- The side connection of a small right-angle vacuum valve. Three valves per furnace, so 120 a year.
- Valve barrel: 60 mm outside, 2 mm wall, with a 38 mm hole in its side. The port's axis meets the barrel's at a right angle.
- Outer end: a KF40 flange to ISO 2861, its face 65 mm from the barrel's axis. That means 55 mm outside, a 41.2 mm recess for the centring ring, and a back sloped by 15° for the clamp.
- The clamp reaches 6 mm behind the flange's face and has a 46 mm bore.
- Gas path: 38 mm, without a narrower place.
- Pressure: vacuum inside, 0.1 MPa of air outside.
- The joint to the barrel must be helium-tight and leave no gap that traps gas on the vacuum side.

A standard flange has to end up square on the side of a round barrel. Flange and neck are turned together from 304, so the sealing face stays clear of any weld, and one argon weld joins the port to the barrel.

The neck is 42 mm outside and 38 mm inside. It passes the clamp's 46 mm bore and continues the barrel's hole without a step. Its 2 mm wall equals the barrel's, so both edges melt evenly. Strength asks for less: air loads it by 0.1 × 21 / 2 = 1 MPa.

The inner end is milled as a saddle of 60 mm diameter. It then lies on the barrel all round, and the weld has no gap to bridge. The weld must melt through the neck's full 2 mm to the bore, with argon inside as well: a bead on the outside alone would leave the saddle's face as a crevice that traps gas on the vacuum side. Measured from the flange's face, the neck is 35 mm long at the saddle's crown and 43.6 mm at its sides.

The recess is 2.5 mm deep and the flange's rim 3 mm thick, as the centring ring and clamp expect.

The model, in FreeCAD:

```python
"""Line port."""

import math

import FreeCAD as App
import Part
from FreeCAD import Vector

KF_RIM = 3
KF_RECESS = 2.5
KF_TAPER = 15
KF40 = dict(d=55, recess=41.2, tube=42, bore=38, leg=65)
LINE_VALVE = dict(barrel=60)


def turned(profile):
    """The half section (r, z) of a round piece."""
    points = [Vector(r, 0, z) for r, z in profile]
    return Part.Face(Part.makePolygon(points + points[:1]))


def steps(*rows):
    """A stepped outline (r, z) from rows of diameter, from, to."""
    return [point for d, z0, z1 in rows for point in ((d / 2, z0), (d / 2, z1))]


def kf_end(kf):
    """A KF flange whose face lies on z = 0, from its bore round to its tube."""
    tube, bore = kf["tube"], kf["bore"]
    back = KF_RIM + (kf["d"] - tube) / 2 * math.tan(math.radians(KF_TAPER))
    return [(bore / 2, KF_RECESS), *steps((kf["recess"], KF_RECESS, 0), (kf["d"], 0, KF_RIM)), (tube / 2, back)]


flange = kf_end(KF40)
leg = KF40["leg"]
body_d = LINE_VALVE["barrel"]

tube, bore = flange[-1][0], flange[0][0]
neck = turned([*flange, (tube, leg - 2), (bore, leg - 2)]).revolve(Vector(0, 0, 0), Vector(0, 0, 1), 360)
body = Part.makeCylinder(body_d / 2, 4 * tube, Vector(-2 * tube, 0, leg), Vector(1, 0, 0))

result = neck.cut(body)
Part.show(result)
```
